Where an antenna mast passes through the domed plastic roof of a survey boat's pod, something has to close the hole and keep water out. Datum is the mast axis at deck level. The roof is 3 mm thick, its crown lies 1.5 mm below datum, and its surface is supplied. It has a round-ended slot 38 mm wide and 64 mm long, centred 13 mm forward of the axis.

Through it goes a metal mast socket with a 22 mm body and a 30 mm flange, 4 mm thick, whose top is at datum. The socket stands on a beam inside and takes all the mast's load there, so none may pass into the roof. A coaxial jack with a 14 mm body comes up 32 mm forward of the axis. Expect sun, salt water and short immersion; 40 a year.

This is a sealing piece, not a bearing one. I print it in PA12, because its underside has to match a domed roof, and seal it with epoxy.

An oval plate of 68 x 88 mm laps the roof round the slot and is bonded to it. Below it a plug of 37.6 x 63.6 mm drops into the slot with 0.2 mm of play a side. It reaches 14 mm below deck level and so gives the jack a long bore.

The socket passes a 22.2 mm hole. Its flange lies in a 30.2 mm recess that is 4.5 mm deep. The flange is only 4 mm thick, so 0.5 mm is left under it for sealant, and the socket lands on its beam before it can press on this part.

The jack's hole is 14.1 mm, with almost 10 mm of nylon between it and the recess.

The part in build123d (millimetres):

```python
"""Mast flange. x is to port, y aft, z up; the datum, the mast axis at deck level, lies at (0, MAST_Y, DECK_Z)."""

import math
from functools import cache
from build123d import *

SKIN = 3
BOND = 0.15
RIM, ROOT_X = 275, 174.5
POD = [(0, -452, 211, 360, 243), (55, -433, 199, 355, 243.3), (110, -372, 157, 341, 245), (150, -294, 106, 327, 250.5), (ROOT_X, -247, 79, 319, 256), (200, -212, 62, 312, 261)]  # x, nose, tail, top, bottom
MAST_Y = -76
DECK_Z = 361.5
GNSS_JACK_Y = -108
MAST_SLOT = (38, 64, -89)


def curve(rows):
    """A function that runs smoothly through the rows by their first column, without overshoot."""
    steps = [b[0] - a[0] for a, b in zip(rows, rows[1:])]
    columns = []
    for values in list(zip(*rows))[1:]:
        rates = [(b - a) / h for a, b, h in zip(values, values[1:], steps)]
        slopes = [rates[0], *rates]
        for _ in range(30):
            for k in range(1, len(steps)):
                share = steps[k] / (steps[k - 1] + steps[k])
                slope = (share * (3 * rates[k - 1] - slopes[k - 1]) + (1 - share) * (3 * rates[k] - slopes[k + 1])) / 2
                most = 3 * min(abs(rates[k - 1]), abs(rates[k])) * (rates[k - 1] * rates[k] > 0)
                slopes[k] = max(-most, min(most, slope))
            slopes[0], slopes[-1] = (3 * rates[0] - slopes[1]) / 2, (3 * rates[-1] - slopes[-2]) / 2
        columns.append((values, slopes))

    @cache
    def at(u):
        k = max(0, min(len(steps) - 1, sum(r[0] <= u for r in rows) - 1))
        t, h = (u - rows[k][0]) / steps[k], steps[k]
        return [(1 + 2 * t) * (1 - t) ** 2 * v[k] + t * (1 - t) ** 2 * h * s[k] + t * t * (3 - 2 * t) * v[k + 1] + t * t * (t - 1) * h * s[k + 1] for v, s in columns]
    return at


def arch(t, fullness):
    """Across (1 to -1) and rise (0 to 1 to 0) of an oval arch, for t from 0 to 1."""
    c, s = math.cos(math.pi * t), math.sin(math.pi * t)
    k = (abs(c) ** fullness + abs(s) ** fullness) ** (-1 / fullness)
    return k * c, k * s


def spaced(a, b, step):
    count = max(round(abs(b - a) / step), 2)
    return [a + (b - a) * k / count for k in range(count + 1)]


pod_at = curve([(-r[0], *r[1:]) for r in POD[:0:-1]] + POD)


def foil(nose, tail, rise, w):
    return (nose + tail) / 2 + ((tail - nose) / 2 - SKIN - 0.1 * abs(rise)) * w


def dome(x, t):
    nose, tail, top, _ = pod_at(x)
    w, r = arch(t, 2.15)
    rise = (top - SKIN - RIM) * r
    return Vector(x, foil(nose, tail, rise, w), RIM + rise)


@cache
def section(skin, u, grow=0.0):
    """The points of a skin's section at u, grown outward square to the skin; they stay in the section's plane."""
    heart = (skin(u, 0) + skin(u, 1)) / 2
    square = (skin(u, 1) - heart).cross(skin(u, 0.5) - heart).normalized()
    points = []
    for t in spaced(0, 1, 0.05):
        p = skin(u, t)
        along = skin(u, min(t + 1e-3, 1)) - skin(u, max(t - 1e-3, 0))
        normal = along.cross(skin(u + 0.01, t) - p).normalized()
        out = (p - heart if t in (0, 1) else along.cross(square)).normalized()
        out = out if out.dot(p - heart) > 0 else -out
        points.append(p + out * (grow / max(abs(normal.dot(out)), 0.35)))
    return points


def outline(*runs):
    """A closed wire through runs of points: a spline along each, and straight from one to the next."""
    edges = []
    for run, after in zip(runs, runs[1:] + runs[:1]):
        if len(run) > 1:
            edges.append(Edge.make_spline(run, parameters=list(range(len(run)))))
        if (after[0] - run[-1]).length > 1e-6:
            edges.append(Edge.make_line(run[-1], after[0]))
    return Wire(edges)


@cache
def half(skin, a, b, step, grow):
    """The solid under one skin."""
    return Solid.make_loft([outline(section(skin, u, grow)) for u in spaced(a, b, step)])


def rod(d, a, b):
    return Solid.make_cylinder(d / 2, (Vector(b) - Vector(a)).length, Plane(a, z_dir=Vector(b) - Vector(a)))


def post(d, x, y, z0, z1):
    return rod(d, (x, y, z0), (x, y, z1))


def slab(w, l, r, z0, z1, x=0, y=0):
    """An upright prism with round corners."""
    with BuildPart() as part:
        with BuildSketch(Plane((x, y, z0))):
            RectangleRounded(w, l, min(r, w / 2 - 0.01, l / 2 - 0.01))
        extrude(amount=z1 - z0)
    return part.part


def oval(w, l, z0, z1, x=0, y=0):
    with BuildPart() as part:
        with BuildSketch(Plane((x, y, z0))):
            Ellipse(w / 2, l / 2)
        extrude(amount=z1 - z0)
    return part.part


def cut(*solids):
    add(list(solids), mode=Mode.SUBTRACT, clean=False)


def join(*solids):
    add(list(solids), clean=False)


with BuildPart() as part:
    join(oval(68, 88, 345, DECK_Z, y=MAST_SLOT[2] + 2))
    cut(half(dome, -48, 48, 12, SKIN + BOND))
    join(slab(MAST_SLOT[0] - 0.4, MAST_SLOT[1] - 0.4, 19, DECK_Z - 14, DECK_Z - 0.5, y=MAST_SLOT[2]))
    cut(post(30.2, 0, MAST_Y, DECK_Z - 4.5, 370) + post(22.2, 0, MAST_Y, 340, 370), post(14.1, 0, GNSS_JACK_Y, 340, 370))

result = part.part
```
